A thumb lever on a surgical handpiece sets suction by turning this piece in a cross bore. Datum: the bore's axis and the housing's mid-plane.

- Bore 11 mm, open at both ends, 6.5 mm from mid-plane.
- Inlet 4.3 mm, aimed at the axis from the front, 37° below level. Outlet 4.5 mm, level, to the rear, 2.7 mm above the axis.
- Lever 26° behind upright: shut. 43.5° ahead: open, passing 3.5 mm cuttings.
- An arm of 316 steel on each side has a pocket 8.08 x 5.08 mm, corners 1.5 mm, floor 8 mm from mid-plane, long side square to the lever. One arm, 11 mm out at the axis, has a 3.2 mm hole. The other has an M2 countersunk screw reaching in to 4.9 mm, and a spacer ring, 9.35 mm inside, ending 5.3 mm from mid-plane.
- 100 N on either arm, 15 mm out.
- Saline at 0.8 bar vacuum; steam at 134 °C; 2,000 a year.

The barrel has to turn freely yet cover the ports, so I take a ground fit: 10.94 mm in the 11 mm bore. It is 316 stainless, like the arms, so one arm can be welded on. It is turned, milled, cross-drilled and ground.

The 4.3 mm cross hole lines up with the inlet when the lever is open. After 69.5° of travel the ground surface overlaps the ports by at least 1.35 mm. That is a close fit, not a seat, so it will seep.

O-rings of 9 x 1 mm seal both ends on a 9.25 mm root, squeezed by 12.5%. One lies in a closed groove. The other end is an open step, closed by the spacer, so its ring goes in last and crosses no port.

Each end has an 8 x 5 mm key. With 1.5 N m it sees about 33 MPa in torsion. A 3.15 mm stub passes through one arm for the weld, and the other end is tapped M2.

The part in CadQuery (millimetres):

```python
"""Valve barrel, about the bore's axis and from the housing's mid-plane.

With the lever upright, x points to the front, y up, and z to the arm that is welded on.
"""

import cadquery as cq

LEAD_IN = 0.3  # on the radius, over 0.5 mm of length, where the last O-ring slides onto its step
VALVE_D = 11
BRANCH_D = 4.3
BRANCH_ANGLE = 37
LEVER_OPEN = -43.5
ARM_Z = 6.6
BARREL_D, GLAND_Z, GLAND_W, GLAND_D = 10.94, 4, 1.3, 9.25  # the O-rings run in steam-proof grease
KEY_L = 8
KEY_W = 5
KEY_R = 1.5
KEY_H = 1.4
KEY_FOOT = ARM_Z - 0.1  # the arms bear on the ends of the keys only
STUB_D = 3.15
STUB_Z = 10.8
PORT_ANGLE = -LEVER_OPEN - BRANCH_ANGLE
ARM_SCREW_D = 2

BARREL = [(-ARM_Z - KEY_H, GLAND_D / 2 - LEAD_IN), (-KEY_FOOT, GLAND_D / 2 - LEAD_IN), (0.5 - KEY_FOOT, GLAND_D / 2), (-GLAND_Z, GLAND_D / 2),
          (-GLAND_Z, BARREL_D / 2), (KEY_FOOT - 0.8, BARREL_D / 2), (KEY_FOOT, BARREL_D / 2 - 0.5), (ARM_Z + KEY_H, BARREL_D / 2 - 0.5),
          (ARM_Z + KEY_H, STUB_D / 2), (STUB_Z, STUB_D / 2)]
BARREL_TAPPED, BARREL_DRILLED = 3.8, 4.5

barrel = (
    cq.Workplane("ZX")
    .polyline([(BARREL[0][0], 0), *BARREL, (BARREL[-1][0], 0)])
    .close()
    .revolve(360, (0, 0), (1, 0))
)

gland = (
    cq.Workplane("XY", origin=(0, 0, GLAND_Z))
    .circle(BARREL_D)
    .circle(GLAND_D / 2)
    .extrude(GLAND_W)
)
barrel = barrel.cut(gland)

for side in (1, -1):
    foot = cq.Workplane("XY", origin=(0, 0, side * KEY_FOOT))
    height = side * (ARM_Z + KEY_H - KEY_FOOT)
    key = foot.rect(KEY_L, KEY_W).extrude(height).edges("|Z").fillet(KEY_R)
    barrel = barrel.cut(foot.circle(BARREL_D / 2).extrude(height).cut(key))

port = (
    cq.Workplane("YZ")
    .circle(BRANCH_D / 2)
    .extrude(VALVE_D, both=True)
    .rotate((0, 0, 0), (0, 0, 1), PORT_ANGLE)
)
barrel = barrel.cut(port)

end = cq.Workplane("XY", origin=(0, 0, -ARM_Z - KEY_H))
barrel = barrel.cut(end.circle(ARM_SCREW_D / 2).extrude(BARREL_TAPPED))
barrel = barrel.cut(end.circle(1.6 / 2).extrude(BARREL_DRILLED))

result = barrel
```
